Chips, coolant mist and lost grease are what this end seal of a rail carriage must stop, at up to 5 m/s and -10 to 80 °C, while adding little drag. The rail's head is 37 mm wide and 34.2 mm high, its top edges have 1.5 mm chamfers, and each flank has a waist 12.5 mm from the centre between two ball grooves of 4.15 mm radius at heights of 17.6 and 27.9 mm above the rail's seat. The seal lies in a seat 3.6 mm deep, 52.8 mm wide and up to 44.4 mm height, with a groove 1 mm wide and 1.4 mm deep that runs 0.5 mm inside its edge, behind a flat steel plate; a grease port's boss, 11.2 mm across, stands in the way on the centre line at 44 mm. Strips under the carriage, at 9.7 to 11.7 mm height, end against its back, from 18.5 mm outward from the centre. Make 40,000 a year.

Nitrile rubber stands oil and grease, and a mould can follow the rail's grooves all round.

- **Lip:** it leans outward to push dirt away, and the rail bends it by 0.3 mm. It thins from about 1 to 0.7 mm, so it stays light on the rail. A groove in front gives it room to fold, and its tip stops 0.4 mm short of the steel plate.
- **Tip:** a flat 0.4 mm wide, where the mould parts.
- **Thickness:** 3.5 mm in the 3.6 mm seat, so the plate traps the wiper without squeezing the lip out of shape.
- **Rim:** 1.2 mm wide, pressed into the 1 mm groove. It holds the wiper and seals its edge.
- **Sills:** solid feet just touch the rail and close the corners to the strips.

The model, in FreeCAD:

```python
"""Wiper. A thin lip leans outward onto the rail, clear of the front plate.

Drawn lying on its back: x runs across from the rail's centre, y is the height above the rail's seat,
and z is the depth from the wiper's back toward the front plate.
Names ending in _Y are places across, those ending in _Z are heights.
"""

import math
import FreeCAD as App
import Part
from FreeCAD import Vector

BALL_D = 8  # graded a few microns over for preload; drawn at size
ROW_Y = 18.5
ROW_Z = (17.5, 28)
CONTACT_ANGLE = 45  # O arrangement
GROOVE_R = 4.15  # 0.52 x ball: about 64 kN dynamic and 110 kN static on the steel rail (ISO 14728)
GROOVE_SHIFT = (GROOVE_R - BALL_D / 2) * math.sin(math.radians(CONTACT_ANGLE))
RAIL_GROOVES = [(ROW_Y + GROOVE_SHIFT, z - way * GROOVE_SHIFT) for z, way in zip(ROW_Z, (-1, 1))]
RAIL_H, RAIL_CHAMFER = 34.2, 1.5
WAIST_Y = 12.5
UNDERSIDE = 9.7
PORT_Z = 44
LIP_PRESS = 0.3  # how far the rail bends a lip
WIPER_T = 3.5
WIPER_Y, SILL_Z = 26, 12
WIPER_FILLET = 1.5
LIP_BACK = [(1.2, 0), (-LIP_PRESS, 2.8), (-LIP_PRESS, WIPER_T)]  # (gap to the rail, depth)
LIP_FRONT = [(1.4, 1.7), (0.3, 3.2)]
FOLD_GAP = 2.5  # the groove into which the lip folds
RIM_W = 1.2
RIM_H = 1
BOSS_D = 12

X, Z = Vector(1, 0, 0), Vector(0, 0, 1)
ARC, INTERSECTION = 0, 2  # how makeOffset2D joins corners


def rail_waist():
    """What is cut from both flanks of a rail: two ball grooves and the waist between them."""
    (y, low), (_, high) = RAIL_GROOVES
    root = y - GROOVE_R
    slope = root - WAIST_Y
    waist = Part.Face(Part.Wire([
        Part.makeLine(Vector(root, high, 0), Vector(WAIST_Y, high - slope, 0)),
        Part.makeLine(Vector(WAIST_Y, high - slope, 0), Vector(WAIST_Y, low + slope, 0)),
        Part.makeLine(Vector(WAIST_Y, low + slope, 0), Vector(root, low, 0)),
        Part.makeCircle(GROOVE_R, Vector(y, low, 0), Z, 180, 360),
        Part.makeLine(Vector(y + GROOVE_R, low, 0), Vector(y + GROOVE_R, high, 0)),
        Part.makeCircle(GROOVE_R, Vector(y, high, 0), Z, 0, 180),
    ]))
    return [waist, waist.mirror(Vector(0, 0, 0), X)]


def rail_outline(gap, corners=ARC):
    """The part of the steel rail that stands in the carriage, with a gap all round."""
    points = [
        (-ROW_Y, 0),
        (ROW_Y, 0),
        (ROW_Y, RAIL_H - RAIL_CHAMFER),
        (ROW_Y - RAIL_CHAMFER, RAIL_H),
        (-ROW_Y + RAIL_CHAMFER, RAIL_H),
        (-ROW_Y, RAIL_H - RAIL_CHAMFER),
        (-ROW_Y, 0),
    ]
    rail = Part.Face(Part.makePolygon([Vector(y, z, 0) for y, z in points]))
    for waist in rail_waist():
        rail = rail.cut(waist).Faces[0]
    return rail.makeOffset2D(gap, corners).Faces[0]


def wiper_outline():
    r = WIPER_FILLET
    boss_r = BOSS_D / 2
    side = WIPER_Y - r
    level = PORT_Z - r
    # the fillets between the top edge and the recess for the boss
    x = math.sqrt((boss_r + r) ** 2 - r ** 2)
    angle = math.degrees(math.asin(r / (boss_r + r)))
    return Part.Face(Part.Wire([
        Part.makeLine(Vector(-WIPER_Y, level, 0), Vector(-WIPER_Y, 0, 0)),
        Part.makeLine(Vector(-WIPER_Y, 0, 0), Vector(WIPER_Y, 0, 0)),
        Part.makeLine(Vector(WIPER_Y, 0, 0), Vector(WIPER_Y, level, 0)),
        Part.makeCircle(r, Vector(side, level, 0), Z, 0, 90),
        Part.makeLine(Vector(side, PORT_Z, 0), Vector(x, PORT_Z, 0)),
        Part.makeCircle(r, Vector(x, level, 0), Z, 90, 180 - angle),
        Part.makeCircle(boss_r, Vector(0, PORT_Z, 0), Z, 180 + angle, 360 - angle),
        Part.makeCircle(r, Vector(-x, level, 0), Z, angle, 90),
        Part.makeLine(Vector(-x, PORT_Z, 0), Vector(-side, PORT_Z, 0)),
        Part.makeCircle(r, Vector(-side, level, 0), Z, 90, 180),
    ]))


def wiper_rim():
    """The band along the wiper's edge."""
    outline = wiper_outline()
    return outline.cut(outline.makeOffset2D(-RIM_W)).Faces[0]


def round_rail(steps):
    """A solid that follows the rail at a given gap for each depth."""
    sections = [
        rail_outline(gap, INTERSECTION).OuterWire.translated(Vector(0, 0, depth))
        for gap, depth in steps
    ]
    return Part.makeLoft(sections, True, True)


wiper = wiper_outline().extrude(Vector(0, 0, WIPER_T))
fold = rail_outline(FOLD_GAP).translated(Vector(0, 0, LIP_FRONT[0][1]))
wiper = wiper.cut(fold.extrude(Vector(0, 0, WIPER_T)))
wiper = wiper.fuse(round_rail(LIP_FRONT))
wiper = wiper.cut(round_rail(LIP_BACK))
wiper = wiper.fuse(wiper_rim().extrude(Vector(0, 0, -RIM_H)))

# nothing but the sills goes below SILL_Z
below = Part.makeBox(4 * WIPER_Y, 2 * SILL_Z, 4 * WIPER_T, Vector(-2 * WIPER_Y, -SILL_Z, -2 * WIPER_T))
wiper = wiper.cut(below)

# sills just touch the rail, and close the corners to the sealing strips
sill = Part.makeBox(WIPER_Y - ROW_Y, SILL_Z - UNDERSIDE, WIPER_T, Vector(ROW_Y, UNDERSIDE, 0))
wiper = wiper.multiFuse([sill, sill.mirror(Vector(0, 0, 0), X)])

result = wiper.removeSplitter()
Part.show(result)
```
